- Closes the resolver chamber at the back of a servo motor, and comes off whenever the resolver is serviced.
- Datum: the rear housing's end face, z = 0, rearward positive, on the shaft axis.
- The housing is 89 mm square with 15 x 15 mm corner hollows. Its bore is 79 H8, 5.5 mm deep. Four M4 threads, 8.8 mm deep, lie at (±20, ±39).
- The turning shaft end reaches z = 4.1; fixed screw heads inside reach z = 3.5, within 54 mm diameter.
- Oil splash and dust outside; no load but handling.
- Nothing may stand further back than z = 49.
- 3,000 a year.

A thin lid with many holes, at 3,000 a year, suits pressure die casting in A380. Only the joint, the spigot and its groove are turned.

The 3 mm back wall has its inner face at z = 10, 5.9 mm clear of the shaft. A 78.92 mm spigot, 5 mm long, centres the cover and carries a radial O-ring. The groove is 76.6 mm across its floor, so a 1.5 mm cord is squeezed to 1.2 mm, or 20 %, however tight the screws are.

The rim would be thick in its lobes, so twelve tapered cores hollow it. The M4 heads sit in cast seats 4.4 mm deep and stay below the surface.

A radial O-ring holds the cover when the screws are out. Two notches in the lower edge, 8 mm wide and 3 mm deep, take a screwdriver and stay outside the sealing bore.

CAD program (build123d, mm):

```python
"""Rear cover."""

import math
from build123d import *

FRAME = 89
HOLLOW, HOLLOW_R = 15, 6.5  # corner hollows, which clear the mounting screws
EDGE_R = 1
COVER_L = 13
STOCK = 0.6
DRAFT_IN = 2
LOW_DRAFT, LOW_DRAFT_IN = 1.6, 3.5  # degrees of draft on low walls, outside and inside
CAST_R = 1
LEAD_IN = 0.4
DISH_D = 70
REGISTER_D = 79
SPIGOT_PLAY = 0.04
SPIGOT_D, SPIGOT_H = REGISTER_D - SPIGOT_PLAY, 2.1
TIE_X, TIE_Y = 38.5, 23.5
TIE_HOLES = [(sx * TIE_X, sy * TIE_Y) for sx, sy in ((1, 1), (-1, 1), (-1, -1), (1, -1))]
COVER_WALL, COVER_CORNER_R, COVER_EDGE_R = 3, 1.5, 0.8
COVER_SPIGOT_D, COVER_SPIGOT_H, COVER_ROOM_D, COVER_CORE_D = REGISTER_D - 0.08, 5, 74, 7.6
COVER_PIN_D, COVER_PINS = 4, [(sx * x, sy * y) for x, y in ((40.6, 15.6), (26, 34.4)) for sx in (1, -1) for sy in (1, -1)]
NOTCH_X, NOTCH_W, NOTCH_H, NOTCH_DEPTH = 10, 8, 1.5, 3  # two pry notches underneath
COVER_GROOVE_D = 76.6
COVER_GROOVE_W = 2
COVER_GROOVE_Z = -3.6
COVER_SCREWS = [(sx * 20, sy * 39) for sx, sy in ((1, 1), (-1, 1), (-1, -1), (1, -1))]
COVER_HOLE_D = 4.5
COVER_HEAD_D = 7.4
COVER_HEAD_DEPTH = 4.4
DOWN = (Align.CENTER, Align.CENTER, Align.MAX)


def tan(degrees):
    return math.tan(math.radians(degrees))


def outline(corners, plane=Plane.XY):
    """A polygon; a third number at a corner is its radius."""
    with BuildSketch() as flat:
        Polygon(*[c[:2] for c in corners], align=None)
        for x, y, radius in (c for c in corners if len(c) > 2):
            fillet(flat.vertices().sort_by_distance((x, y, 0))[0], radius)
    face = flat.face()
    return plane * (face if face.normal_at().Z > 0 else -face)


def section(corners):
    """Half a section through the axis, as (radius, z)."""
    return outline(corners, Plane.XZ)


def drafted(corners, height, angle):
    """A prism on z = 0, upward or downward, whose sides lean inward."""
    with BuildPart() as prism:
        extrude(outline(corners), height)
        draft(prism.faces().filter_by(Axis.Z, reverse=True), Plane.XY, math.copysign(angle, height))
    return prism.part


def frame_corners(edge_r=EDGE_R, grow=0):
    """The body's section: a square with four hollowed corners; grow is stock all round."""
    half, flat = FRAME / 2 + grow, FRAME / 2 - HOLLOW + grow
    corners = []
    for sx, sy in ((1, 1), (-1, 1), (-1, -1), (1, -1)):
        quarter = [(sx * half, sy * flat, edge_r + grow), (sx * flat, sy * flat, HOLLOW_R - grow), (sx * flat, sy * half, edge_r + grow)]
        corners += quarter[:: sx * sy]
    return corners


def spigot_contour(face, way, diameter=SPIGOT_D, height=SPIGOT_H):
    """A turned spigot as (radius, z): over its tip and down its side to the joint face."""
    tip, radius = face + way * height, diameter / 2
    return [(DISH_D / 2 - 1, tip), (radius - LEAD_IN, tip), (radius, tip - way * LEAD_IN), (radius, face)]


def spigot(contour):
    return section([(0, contour[0][1]), *contour[1:], (0, contour[-1][1])])


COVER_SPIGOT_CONTOUR = spigot_contour(0, -1, COVER_SPIGOT_D, COVER_SPIGOT_H)


def cover_cores():
    """What the die's front half leaves hollow in the rim: the lobes, the screw holes and the pry notches."""
    parting, floor, seat = Plane.XY.offset(-STOCK), COVER_L - COVER_WALL, COVER_L - COVER_HEAD_DEPTH
    with BuildPart() as cores:
        with BuildSketch(parting):
            with Locations(*TIE_HOLES):
                Circle(COVER_CORE_D / 2)
            with Locations(*COVER_PINS):
                Circle(COVER_PIN_D / 2)
        extrude(amount=floor + STOCK, taper=LOW_DRAFT_IN)
        fillet(cores.edges().group_by(Axis.Z)[-1], CAST_R)
        with Locations(*[(x, y, seat) for x, y in COVER_SCREWS]):
            Cone(COVER_HOLE_D / 2 + (seat + STOCK) * tan(LOW_DRAFT_IN), COVER_HOLE_D / 2, seat + STOCK, align=DOWN)
        with BuildSketch(parting):
            with Locations((NOTCH_X, -FRAME / 2), (-NOTCH_X, -FRAME / 2)):
                RectangleRounded(NOTCH_W, 2 * NOTCH_DEPTH, CAST_R)
        extrude(amount=NOTCH_H + STOCK, taper=2 * LOW_DRAFT_IN)
    return cores.part


def cover_shell(face):
    """The cast outside, from z = face to the back."""
    with BuildPart() as shell:
        with Locations((0, 0, -STOCK)):
            add(drafted(frame_corners(COVER_CORNER_R), COVER_L + STOCK, LOW_DRAFT))
        fillet(shell.edges().group_by(Axis.Z)[-1], COVER_EDGE_R)
        add(cover_cores(), mode=Mode.SUBTRACT)
        with Locations(*[(x, y, COVER_L) for x, y in COVER_SCREWS]):  # cast seats of the screws' heads
            Cone(COVER_HEAD_D / 2, COVER_HEAD_D / 2 + COVER_HEAD_DEPTH * tan(DRAFT_IN), COVER_HEAD_DEPTH, align=DOWN, mode=Mode.SUBTRACT)
        if face > -STOCK:
            split(bisect_by=Plane.XY.offset(face))
    return shell.part


def cover_room():
    """Half section of the cast hollow."""
    tip, floor, room = -COVER_SPIGOT_H - STOCK, COVER_L - COVER_WALL, COVER_ROOM_D / 2
    return section([(0, tip), (room, tip), (room - (floor - tip) * tan(LOW_DRAFT_IN), floor, 1.5 * CAST_R), (0, floor)])


with BuildPart() as cover:
    add(cover_shell(0))
    revolve(spigot(COVER_SPIGOT_CONTOUR), Axis.Z)
    revolve(cover_room(), Axis.Z, mode=Mode.SUBTRACT)
    with BuildSketch(Plane.XZ):  # O-ring groove
        with Locations((COVER_GROOVE_D / 2, COVER_GROOVE_Z)):
            Rectangle(2, COVER_GROOVE_W, align=Align.MIN)
    revolve(axis=Axis.Z, mode=Mode.SUBTRACT)

result = cover.part
```
